Near each end of a painting machine's swinging arm a tray turns on its own spindle. This part spans the arm's open channel and holds the tray's drive. Datum: its underside, on the spindle's axis.

- The channel is 215 mm wide outside and 209 mm inside. Its wall tops are level with the datum. A sheet cover goes over the channel, with 1 mm of room outside each wall.
- A worm reducer hangs below, with a 55 mm pilot 2.5 mm high and four M6 threads on a 65 mm circle, at 45° to the channel.
- A bearing housing stands above, with a 55 mm spigot 6.5 mm long and a flange of 84 mm. Its screws pass through into the reducer. Both must share one axis.
- Load: 200 N down, 27 N m of tipping from parts at the tray's edge, and 36 N m of peak torque.
- 240 a year.

Reducer and housing must share an axis, so one bore takes both. It is 55 mm in diameter and goes through 10 mm of plate. The pilot fills 2.5 mm from below and the spigot 6.5 mm from above, and 1 mm stays free between them, so neither lifts the other off its face. The laser can't hold that fit, so the bore is finished by machining, with a lead-in at the underside.

The plate is S235, 214 x 100 mm. That is 0.5 mm short of the channel at each end, which keeps the plate clear of the cover. The step is too narrow for a weld, and a bead outside would foul the cover. So a 3 mm fillet runs inside the channel, where the plate's underside meets each wall, over the full 100 mm. A width of 100 mm surrounds the 84 mm flange.

Beside the bore 45 mm of width is left. Bending there is 200 x 209 / 4 plus half of 27 N m, or 24 N m in all, and 24,000 / 750 mm³ = 32 MPa. Four 6.6 mm holes let the housing's screws through to the reducer.

The part in CadQuery (millimetres):

```python
"""Bridge."""

import cadquery as cq

CLEAR = {3: 3.4, 4: 4.5, 5: 5.5, 6: 6.6, 8: 9}  # ISO 273 medium
LEAD_IN = 0.5
BRIDGE = (214, 100, 10)
T_PILOT = 55
T_PCD = 65

size = BRIDGE
bore = T_PILOT
screw = 6

plate = (
    cq.Workplane("XY")
    .box(*size, centered=(True, True, False))
    .edges("|Z")
    .fillet(3)
)

# A bearing seat or pilot bore with its lead-in.
seat = (
    plate.faces(">Z")
    .workplane(origin=(0, 0, 0))
    .hole(bore)
    .faces("<Z")
    .edges(cq.selectors.RadiusNthSelector(-1))
    .chamfer(LEAD_IN)
)

result = (
    seat.faces(">Z")
    .workplane(origin=(0, 0, 0))
    .polarArray(T_PCD / 2, 45, 360, 4)
    .hole(CLEAR[screw])
)
```
